Four a year are needed of this corner piece, two in each robot. It holds a circuit board that serves as the robot's chest. One sits at the lower left on the pelvis deck. The other sits at the upper right, upside down under the top plate, where the sizes repeat but there is no rod.

Datum, for the lower one: on the deck, in the robot's middle, where the board's rear face would meet it. x back, y right, z up.

- The board leans back 3°. Its M2.5 hole is at y = -32, 9 mm up along the board. The screw comes from behind.
- Deck screw, M2.5, from below: x = 10, y = -18.5. No spanner reaches its end.
- An M3 rod crosses at x = 10, z = 7. It draws the piece against the end of a 5 mm tube at y = -24.
- The mast's foot starts at x = 20, behind the piece. Under the top plate the mast's flange lies beside the upper piece and reaches y = -14.

If the robot falls on its side, each corner takes about 1.8 N sideways at the board from the weight alone, and many times that for a moment as it lands.

Three faces are needed: one on the deck, one behind the board and one square to the rod. A single blank of 1 mm aluminium 5052 gives all three with two folds.

The web stands with its inner face at y = -24, against the tube. The foot is folded inward and ends at y = -14.5, 0.5 mm from the mast's flange at the upper corner. Its 4.2 mm hole takes a clinch nut, since the deck screw's end can't be reached. The hole's centre is only 4 mm from the foot's inner edge. Such a nut asks for 4.8 mm, but a foot that wide would run 0.3 mm into the mast's flange at the upper corner. So the nut is pressed in with that edge held against a steel stop, since a free edge would bulge. The tab is folded outward, 8 mm high, and follows the board's 3° lean so that it lies flat on it. It is folded first, then the foot.

The web is about 13 mm long at its root. The sideways load gives 1.8 N × 9 mm = 16 N·mm on 2.2 mm³, or 7 MPa, so 1 mm is ample for the weight. The sheet yields at about 160 MPa, which is 160 × 2.2 / 9 = 39 N at a corner. A hard landing can pass that, so look for a bent web after a fall. The rod's hole is 3.4 mm.

The model, in build123d:

```python
"""Left board bracket."""

from build123d import *

LEFT = -1
FRAME_T = 1
M25_CLEAR = 2.7
M3_CLEAR = 3.4
CLINCH_HOLE = 4.2  # for an M2.5 self-clinching nut
CONTROLLER_LEAN = 3
MOUNT_Y = 32
MOUNT_RISE = 9
BRACKET_L, BRACKET_Y, BRACKET_FOOT, BRACKET_TAB, BRACKET_HOLE = 16, 24, 9.5, 8, (10, 18.5)
TIE_Z = 7


def frame(origin, x, z):
    return Plane(origin, x, z).location


REARWARD = frame((0, 0, 0), (0, 1, 0), (1, 0, 0))


def folded(middle, thickness):
    """The section of a sheet whose middle runs through these points, with a bend at each corner."""
    points = [Vector(p) for p in middle]
    runs = [(b - a).normalized() for a, b in zip(points, points[1:])]
    normals = [Vector(-r.Y, r.X) for r in runs]
    mitres = [normals[0], *((a + b) / (1 + a.dot(b)) for a, b in zip(normals, normals[1:])), normals[-1]]
    left, right = ([p + m * side * thickness / 2 for p, m in zip(points, mitres)] for side in (1, -1))
    with BuildSketch() as section:
        Polygon(*right, *reversed(left), align=None)
        for k in range(1, len(runs)):
            inner, outer = (left, right) if runs[k - 1].cross(runs[k]).Z > 0 else (right, left)
            fillet(section.vertices().sort_by_distance(inner[k])[0], thickness)
            fillet(section.vertices().sort_by_distance(outer[k])[0], 2 * thickness)
    return section.sketch


side = LEFT

leaning = Plane.XY.rotated((0, CONTROLLER_LEAN, 0))
y, top = side * (BRACKET_Y + FRAME_T / 2), MOUNT_RISE + BRACKET_TAB / 2
front = [leaning.from_local_coords((2.5 * FRAME_T, 0, z)) for z in (3, top)]
with BuildPart() as bracket:
    with BuildSketch(Plane.XZ.offset(-y)) as web:
        Polygon((front[0].X, 2.5), (BRACKET_L, 2.5), (BRACKET_L, top - 2), (front[1].X + 1, front[1].Z - 0.05), (front[1].X, front[1].Z), align=None)
        fillet(web.vertices().group_by(Axis.X)[-1].sort_by(Axis.Y)[-1], 3)
    extrude(amount=FRAME_T / 2, both=True)
    foot = folded([(side * (BRACKET_Y - BRACKET_FOOT), FRAME_T / 2), (y, FRAME_T / 2), (y, 2.5)], FRAME_T)
    extrude(Plane.YZ.offset(front[0].X) * foot, BRACKET_L - front[0].X)
    tab = folded([(2.5 * FRAME_T + 0.1, y), (FRAME_T / 2, y), (FRAME_T / 2, side * (MOUNT_Y + 3.5))], FRAME_T)
    extrude(leaning.offset(MOUNT_RISE) * tab, BRACKET_TAB / 2, both=True)
    with Locations((BRACKET_HOLE[0], side * BRACKET_HOLE[1], 0)):
        Hole(CLINCH_HOLE / 2)  # 4 from the foot's inner edge, which a stop holds while the nut is pressed in
    with Locations(leaning.location * Pos(0, side * MOUNT_Y, MOUNT_RISE) * REARWARD):
        Hole(M25_CLEAR / 2)
    with Locations(Location((BRACKET_HOLE[0], y, TIE_Z), (90, 0, 0))):
        Hole(M3_CLEAR / 2)

result = bracket.part
```
